Sliding carrier that shifts a pool cleaner's left drive shaft 6 mm rearward and back. Origin: the shaft's axis when forward, in the roller's plane; outward is toward the wheel.

- Housing: back wall at −4.6, cover at +20.4; room for a head of 12.3 radius about the shaft, and ±19.7 high behind it. Rails on the cover reach in to +4.4 above and below the head, from 0.3 ahead of the shaft to 14.4 behind it, and guide the head with 0.15 play a side.
- Shaft bearing: 14 across, 6 long, at +13.8, inserted from outside. It swivels on upright 3 mm pivots reaching ±11.4. The shaft is 9.6 across; its collar, 18 across from +17.0 to +19.7, keeps the bearing in.
- Roller: 10 across, 6 wide, centred at 0, 28.4 behind the shaft, on a 3 mm pin 16 long that enters from the back wall's side.
- Cam: radius 26 at most, axis 59.4 behind the shaft.
- Springs: two, 6.6 outside and 5.0 inside, ±15.8 high, seated on the housing 0.6 ahead of the shaft, 15 long when forward. They push rearward with 37 N, the shaft with 16 N.

Wet, ungreased; 30,000 a year.

The yoke slides in water without grease, so it is acetal. It is 24.7 mm wide, which leaves 0.15 mm a side between back wall and cover.

Roller and springs act in one plane, so their 37 N doesn't tip it. The springs sit on pegs of 4.6 mm, moulded on the shoulders. These end 2 mm short of the housing with the yoke forward, so the springs can't buckle and the pegs don't strike.

The tail is hollowed to a 27 mm radius about the cam's axis as it lies with the yoke fully back, so the cam's high lands pass with 1 mm to spare.

The body is a shell with 2.3 mm walls, cored from both faces down to a 2.4 mm web. The pin's axis lies 2 mm behind the hollowed tail. The 7 mm boss that grips the pin therefore stands mostly clear of the tail, joined 1.5 mm deep to its web and wall. The web's edge and the boss's end back the roller. Slots open toward the wheel, so the bearing slides in with its pivots. The mould parts through the pegs.

The model, in CadQuery:

```python
"""Yoke."""

from math import radians, sqrt, tan
import cadquery as cq

WALL = 2.4
RIB = 2.0
DRAFT = 0.7  # degrees
SHUT_OFF = 3.5  # degrees, where the mould's halves shut on each other
CORNER = WALL / 2
PLAY = 0.15  # a side, in bearings that run wet
GRIP = 0.03  # a side, in press fits; these only seat a piece, and a shoulder or its neighbour keeps it in
BODY_HALF = 87
MODULE = 1.25
PINION_TEETH = 9
RING_TEETH = 104
DRIVE_Y = -MODULE * (RING_TEETH - PINION_TEETH) / 2
SHAFT_R = 4.8
CAM_X, CAM_GEAR_LONG, CAM_WIDE, CAM_R = 47.8, 15.8, 6, 26
CAM_LIFT = 6
YOKE_HEAD_R, YOKE_HIGH, YOKE_WALL = 12, 19.4, 2.3
YOKE_SHOULDER, YOKE_TAIL = 14.4, 31.5  # behind the shaft
YOKE_BEARING_X = 80.4
YOKE_PIVOT_R = 1.5
FOLLOWER_R = 5
FOLLOWER_PIN_D = 3
FOLLOWER_PIN_LONG = 16
SPRING_Z = 15.8
SPRING_D = 6.6
SPRING_WIRE = 0.8
SPRING_FITTED = 15
DECK_X = 59.6
FOLLOWER_Y = -CAM_R - FOLLOWER_R
YOKE_X = CAM_X + CAM_GEAR_LONG + CAM_WIDE / 2  # cam, roller and springs lie in this one plane
YOKE_ENDS = (DECK_X + WALL + PLAY - YOKE_X, BODY_HALF - PLAY - YOKE_X)
YOKE_WEB = CAM_WIDE / 2 + 0.2
SIDES = (1, -1)


def lean(length, draft=DRAFT):
    """What a drafted face gives way over that length."""
    return abs(length) * tan(radians(draft))


def peg(r, start, end, draft=DRAFT):
    """A round of radius r at start that narrows toward end."""
    way = cq.Vector(*end) - cq.Vector(*start)
    return cq.Solid.makeCone(r, r - lean(way.Length, draft), way.Length, cq.Vector(*start), way)


def post(r, zs, x=0, y=0, draft=DRAFT):
    return peg(r, (x, y, zs[0]), (x, y, zs[1]), draft)


def tapered(lower, upper):
    """A ruled solid between two like outlines."""
    return cq.Workplane(obj=cq.Solid.makeLoft([lower, upper], True))


def yoke_outline(inset, z=0):
    """x runs rearward from the shaft; the hollow tail clears the cam."""
    head, high, shoulder, tail = YOKE_HEAD_R - inset, YOKE_HIGH - inset, YOKE_SHOULDER + inset, YOKE_TAIL - min(inset, 1)
    cam_x, cam_r = -DRIVE_Y - CAM_LIFT, CAM_R + 1 + inset
    end = min(tail, cam_x - sqrt(cam_r**2 - high**2))
    blunt = end == tail  # otherwise the hollow runs out through the flanks
    tip = sqrt(cam_r**2 - (cam_x - end) ** 2) if blunt else high
    plan = (
        cq.Workplane("XY", origin=(0, 0, z))
        .moveTo(0, head)
        .threePointArc((-head, 0), (0, -head))
        .lineTo(shoulder, -head)
        .lineTo(shoulder, -high)
        .lineTo(end, -high)
    )
    if blunt:
        plan = plan.lineTo(end, -tip)
    plan = plan.threePointArc((cam_x - cam_r, 0), (end, tip))
    if blunt:
        plan = plan.lineTo(end, high)
    return plan.lineTo(shoulder, high).lineTo(shoulder, head).close().val()


def yoke_recess(way):
    """It is cored from the cam's side (-1) or the wheel's side (1), down to the web."""
    floor, mouth = (YOKE_WEB + WALL, YOKE_ENDS[1]) if way > 0 else (YOKE_WEB, YOKE_ENDS[0])

    def rounded(edge):
        """The floor's edges and the upright ones at the four outer corners."""
        middle = edge.Center()
        return abs(middle.z - floor) < 0.01 or (abs(middle.z - mouth) > 0.01 and abs(middle.y) > YOKE_HEAD_R)

    return (
        tapered(yoke_outline(YOKE_WALL, floor), yoke_outline(YOKE_WALL - lean(mouth - floor), mouth))
        .edges()
        .filter(rounded)
        .fillet(CORNER)
    )


def make_yoke():
    """It slides between the back of its housing and the cover."""
    roller_x, pin_end = FOLLOWER_Y - DRIVE_Y, FOLLOWER_PIN_LONG - CAM_WIDE / 2 + 1
    # The bearing's pivots slide into these slots, and the shaft's collar keeps them in.
    slot_r, slot_z = YOKE_PIVOT_R + 0.1, YOKE_BEARING_X - YOKE_X
    slot_mouth = slot_r + lean(YOKE_HEAD_R)
    slots = (
        cq.Workplane("XZ")
        .moveTo(slot_r, slot_z)
        .threePointArc((0, slot_z - slot_r), (-slot_r, slot_z))
        .lineTo(-slot_mouth, slot_z + YOKE_HEAD_R)
        .lineTo(slot_mouth, slot_z + YOKE_HEAD_R)
        .close()
        .extrude(YOKE_HEAD_R + 0.5, both=True)
    )
    lower, upper = [tapered(yoke_outline(0), yoke_outline(lean(z), z)) for z in YOKE_ENDS]
    yoke = (
        lower.union(upper)
        .cut(yoke_recess(1))
        .cut(yoke_recess(-1))
        .cut(post(FOLLOWER_R + 0.6, (YOKE_WEB, YOKE_ENDS[0]), roller_x, draft=-SHUT_OFF))
        .cut(slots)
        .cut(post(SHAFT_R + 1.5, (0, YOKE_ENDS[1]), draft=-DRAFT))
    )
    for side in SIDES:
        yoke = yoke.union(
            peg(
                SPRING_D / 2 - SPRING_WIRE - 0.2,
                (YOKE_SHOULDER + 1, side * SPRING_Z, 0),
                (YOKE_SHOULDER + 2 - SPRING_FITTED, side * SPRING_Z, 0),
                1,
            )
        )
    pin_hole = cq.Workplane("XY").center(roller_x, 0).circle(FOLLOWER_PIN_D / 2 - GRIP).extrude(pin_end)
    return yoke.union(post(FOLLOWER_PIN_D / 2 + RIB, (YOKE_WEB, pin_end), roller_x)).cut(pin_hole)


result = make_yoke()
```
